- Used to draw a 0.8 kg power supply out of a running server. Pull: 150 N, straight out.
- Datum, mm: x from the module's left side, z up from its underside, stand-out measured from the front plate.
- Front plate: 0.8 steel, with holes for 2.2 thread-forming screws, 8 long, driven from behind at x 4.5 and 39.5, z 18.7. A locating notch spans x 41 to 43.5, z 23 to 25.6.
- Only 1.7 is free behind the plate, where a fan sits.
- Room: from x 0 to the mains inlet's rim at x 44.8; at most 40 stand-out.
- Fan air blows out between x 2 and 42 and should pass freely.
- A 13 wide hook-and-loop strap is wound round it to hold the mains cord.
- The air is up to 20 K warmer than the server's; the part must not feed a flame.
- Quantity: 200,000 a year.

A flat bow across the fan gives a finger hold and blocks little air: 44 wide, 29.5 out and only 4.8 thick. It is moulded in PA6-GF30 V0, parted at its middle plane.

The bar is 10 deep in the direction of the pull. Pockets from both sides leave three 1.4 ribs on a 1.6 web, so no section is thick enough to sink. Treated as simply supported over 37.3, the bar sees 150 × 37.3 / 4 = 1,400 Nmm on 60 mm³, or 23 MPa, well within the material.

At the plate the arms widen into roots 12.8 high. Each has a 1.8 pilot hole, 8 deep, so a 2.2 screw grips over some 6 of thread for its 75 N. Two further blind holes in each root keep the walls thin. These holes and the key that enters the plate's notch face the plate, so one slide forms them all.

In the middle of the bar the ribs end level, and the strap lies flat across them.

CAD program (CadQuery, mm):

```python
"""Handle. The origin is at the datum's x 22, z 18.7, on the front plate's outer face; y points into the module, so the bow stands out towards -y."""

import cadquery as cq

T = 0.8
FAN_X = 22
HANDLE_WIDTH, HANDLE_REACH, HANDLE_THICK, HANDLE_Z = 44, 29.5, 4.8, 18.7
ARM, BAR, RIB, HANDLE_WEB, POCKET_X = 6.7, 10, 1.4, 1.6, 11
ROOT_DEPTH, ROOT_HEIGHT, ROOT_TOP = 8.5, 12.8, 3
HANDLE_SCREW_X, HANDLE_SCREW, PILOT_D = 17.5, (2.2, 8), 1.8
KEY_X, KEY_Z = (41, 43.5), (23, 25.6)  # notch for the key on the handle's right root
DRAFT = 1


def outline(*corners):
    """A closed wire through corners (u, v) or (u, v, radius)."""
    wire = cq.Wire.makePolygon([cq.Vector(*c[:2]) for c in corners], close=True)
    for u, v, radius in (c for c in corners if len(c) == 3):
        corner = min(wire.Vertices(), key=lambda p: (p.Center() - cq.Vector(u, v)).Length)
        wire = wire.fillet2D(radius, [corner])
    return wire


def mirrored(corners):
    return [(-u, *rest) for u, *rest in reversed(corners)]


def block(xs, ys, zs):
    """A box between two values on each axis."""
    size = [abs(b - a) for a, b in (xs, ys, zs)]
    return cq.Workplane("XY", origin=(min(xs), min(ys), min(zs))).box(*size, centered=False)


def handle_cores():
    """Screw holes, and cored holes that keep the roots thin"""
    screws = (
        cq.Workplane("XZ")
        .rarray(2 * HANDLE_SCREW_X, 1, 2, 1)
        .circle(PILOT_D / 2)
        .extrude(HANDLE_SCREW[1])
    )
    cored = (
        cq.Workplane("XZ")
        .rarray(HANDLE_WIDTH - 4.8, 6.2, 2, 2)
        .circle(1)
        .extrude(ROOT_DEPTH - 2)
    )
    return screws.union(cored)


half, inner, front, back = HANDLE_WIDTH / 2, HANDLE_WIDTH / 2 - ARM, -HANDLE_REACH, BAR - HANDLE_REACH
top = HANDLE_THICK / 2

right = [(half - 2.3, front, 1), (half, front + 2.3, 1), (half, 0), (inner, 0), (inner, back, 2.5)]
handle = (
    cq.Workplane("XY")
    .newObject([outline(*right, *mirrored(right))])
    .toPending()
    .extrude(top, taper=DRAFT)
    .faces(">Z")
    .edges()
    .chamfer(0.4)
)

# pockets between the ribs
pockets = []
for pocket in (
    [(inner + RIB, -ROOT_DEPTH - RIB), (half - RIB, -ROOT_DEPTH - RIB), (half - RIB, front + 5.5), (inner + RIB, back + 0.7)],
    [(POCKET_X, back - RIB), (inner + 0.2, back - RIB), (half - 1.8, front + 3.6), (half - 3.3, front + RIB), (POCKET_X, front + RIB)],
):
    pockets += [pocket, mirrored(pocket)]
u, dv = POCKET_X - RIB, (BAR - 3 * RIB) / 4
for side in (-1, 1):
    v = front + BAR / 2 + side * (BAR - RIB) / 4
    pockets.append([(-u, v - dv), (u, v - dv), (u, v + dv), (-u, v + dv)])
handle = handle.cut(
    cq.Workplane("XY")
    .newObject([outline(*[(u, v, 0.5) for u, v in pocket]) for pocket in pockets])
    .toPending()
    .extrude(-(top - HANDLE_WEB / 2), taper=DRAFT)
    .translate((0, 0, top))
)

# roots
low_x = half - 0.04 - (ARM - 0.08) / 2
high_x = half - 0.15 - ROOT_TOP / 2
root = (
    cq.Workplane("XY", origin=(low_x, -ROOT_DEPTH / 2, top - 0.4))
    .rect(ARM - 0.08, ROOT_DEPTH - 0.1)
    .workplane(offset=ROOT_HEIGHT / 2 - (top - 0.4))
    .center(high_x - low_x, 0)
    .rect(ROOT_TOP, ROOT_DEPTH - 0.2 - 0.1)
    .loft(ruled=True)
)
handle = handle.union(root).union(root.mirror("YZ"))

handle = handle.mirror("XY", union=True)
handle = handle.union(
    block((KEY_X[0] - FAN_X + 0.2, KEY_X[1] - FAN_X - 0.2), (-1, T), (KEY_Z[0] - HANDLE_Z + 0.2, ROOT_HEIGHT / 2 - 0.4))
)
handle = handle.cut(handle_cores())

result = handle
```
